Two 4 mm cables cross the tilting joint of a robot's wrist in a flat coil, which winds and unwinds as the joint turns 110° each way. This part is the core of the coil and turns with the joint.

Datum: end face and axis of the hollow trunnion that carries it.
- Trunnion: 64 mm outside, 32 mm bore. M3 threads on a 46 mm circle at 90 and 270°.
- Four M3 screw heads stand on its face, 5.5 across and 3 high, on a 52 mm circle from 45°.
- The cables lie side by side along the axis, between 3.2 and 12.2 mm from the face.
- A fixed guide surrounds the coil: 68 mm hole in its floor, roof at 12.4 mm with a 40 mm hole.
- From the coil the cables turn into the bore, where they must be held.
- Bend radius at the cable's middle: 20 mm where it flexes, 12 mm where it is fixed.
- Smooth to the jackets. 300 a year.

The cables have to leave a round core inward and then dive into a bore. That makes a shape with curled thin walls, for which a mould would hardly pay at 300 a year. It is printed in PA12 powder, flange down. Whether the printed surface is smooth enough for the jackets is to be tested.

The core is a wall of 18 mm radius, so a 4 mm cable flexes at 20. It is open over 68°. There a second wall curls inward at 10.5 mm radius, which bends the cables at 12.5 and leads them over a window in the flange, above the bore. A small tie holds them to this curl, and ears at its end keep the tie from slipping off.

That tie can only pass where the window lies under the curl, near its end. Alone, it would leave the cables free over the 110° before it: they would lift as the coil loosens, and so flex at 12.5 mm instead of 20. So a second tie holds them 10° before the curl starts, where they still lie at 20 mm. It has a slot through the flange, 3 mm wide, from 1.5 mm inside the wall to 5.5 mm outside it, and is laid in there before the part is screwed down. Above the slot, a notch in the wall's top, 3 mm wide and 1 mm deep, keeps the tie under the guide's roof: two cables and a 1 mm strap reach 3.2 + 8 + 1 = 12.2 mm, 0.2 short of it. The core's wall is sunk 0.7 mm into the flange, which leaves the strap 2.5 mm of height under it. The tie's head must lie inside the wall. Its strap still stands 1 mm into the way of the coil's next turn; whether the jackets bear that is to be tested.

The flange is 66 mm across and turns in the guide's hole with 1 mm all round. It is 3.2 mm thick, and holes for the trunnion's four screw heads bring them just below its surface. Its own two screws are sunk as well, so no screw head rubs the coil. Square edges would scrape the jackets where the moving cables slide over them. So those at the core's open end are rounded by 0.9 mm, which the 2 mm wall just allows, and the upper edges of the flange's rim, of its six screw holes and of the slot by 0.5 mm.

The model, in CadQuery:

```python
"""Cable drum."""

import cadquery as cq

CLEARANCE = {3: 3.4, 4: 4.5, 5: 5.5, 6: 6.6, 8: 9, 10: 11, 12: 14}
SPOT = {3: 6.5, 4: 8.5, 5: 10.5, 6: 11.5, 8: 14.5, 10: 18, 12: 20}  # counterbores and spot faces


def sector(inner, outer, start, end, z0, z1):
    return (
        cq.Workplane("XZ")
        .polyline([(inner, z0), (outer, z0), (outer, z1), (inner, z1)])
        .close()
        .revolve(end - start, (0, 0, 0), (0, 1, 0))
        .rotate((0, 0, 0), (0, 0, 1), start)
    )


COIL_H = 9
SPOOL_R, SPOOL_WALL, SPOOL_OPEN, SPOOL_FLANGE_R, SPOOL_FLANGE_T, SPOOL_PCD, SPOOL_WINDOW_X = 18, 2, 68, 33, 3.2, 46, -6
SNAIL_R = 10.5
SNAIL_END = 45
AT_SNAIL = (SNAIL_R - SPOOL_R, 0, 0)
SPOOL_SCREW_D, SPOOL_SCREW_GRIP = 3, 1.4
TRUNNION_SCREW_D, TRUNNION_PCD = 3, 52
SMALL_EAR = (2, 1.5)
COIL_Z = SPOOL_FLANGE_T, SPOOL_FLANGE_T + COIL_H
EAR_Z = COIL_Z[0] - SMALL_EAR[1], COIL_Z[1] + SMALL_EAR[1]
END_ROUND, EDGE_ROUND = 0.9, 0.5  # where the moving cables slide: the core's open end, and the flange's upper edges
TIE_AT, TIE_SLOT, TIE_NOTCH = -170, (1.5, 5.5, 3), 1  # the second tie, just before the curl: its angle; the slot's reach inside and outside the wall, and its width; the notch's depth
WALL_SINK = 0.7  # the core's wall starts so far down in the flange, below the slot's rounded edges

bore, snail = SPOOL_R - SPOOL_WALL, (SNAIL_R - SPOOL_WALL, SNAIL_R)
tie_in, tie_out = bore - TIE_SLOT[0], SPOOL_R + TIE_SLOT[1]


def tie_slot(z, depth):
    """The tie's slot, from depth below z to depth above it."""
    return (
        cq.Workplane("XY")
        .box(tie_out - tie_in, TIE_SLOT[2], 2 * depth)
        .edges("|Z")
        .fillet(EDGE_ROUND)
        .translate(((tie_in + tie_out) / 2, 0, z))
        .rotate((0, 0, 0), (0, 0, 1), TIE_AT)
    )


window = (
    cq.Workplane("XY")
    .circle(bore)
    .extrude(SPOOL_FLANGE_T)
    .rotate((0, 0, 0), (0, 0, 1), 180)  # the seam lies in the part that is cut off
    .intersect(
        cq.Workplane("XY", origin=(SPOOL_WINDOW_X, 0, 0))
        .box(3 * bore, 3 * bore, SPOOL_FLANGE_T, centered=(False, True, False))
    )
)

flange = (
    cq.Workplane("XY")
    .circle(SPOOL_FLANGE_R)
    .extrude(SPOOL_FLANGE_T)
    .faces(">Z")
    .workplane()
    .polarArray(TRUNNION_PCD / 2, 45, 360, 4)
    .hole(SPOT[TRUNNION_SCREW_D])
    .faces(">Z")
    .workplane(origin=(0, 0, SPOOL_FLANGE_T))
    .pushPoints([(0, SPOOL_PCD / 2), (0, -SPOOL_PCD / 2)])
    .cboreHole(CLEARANCE[SPOOL_SCREW_D], SPOT[SPOOL_SCREW_D], SPOOL_FLANGE_T - SPOOL_SCREW_GRIP)
    .cut(tie_slot(0, SPOOL_FLANGE_T))
    .faces(">Z")
    .edges()
    .fillet(EDGE_ROUND)  # rim, screw holes and slot; the window is cut later
)

wall = (
    sector(bore, SPOOL_R, -180, 180 - SPOOL_OPEN, COIL_Z[0] - WALL_SINK, COIL_Z[1])
    .edges("|Z")
    .filter(lambda e: e.Center().y > 1)
    .fillet(END_ROUND)  # the open end
)

curl = (
    sector(*snail, SNAIL_END - 5, 180, *COIL_Z)
    .union(sector(*snail, SNAIL_END - 5, SNAIL_END + 5, *EAR_Z))
    .translate(AT_SNAIL)
)

result = (
    flange.union(wall)
    .cut(window)
    .union(curl)
    .cut(tie_slot(COIL_Z[1], TIE_NOTCH))  # the notch in the wall's top
)
```
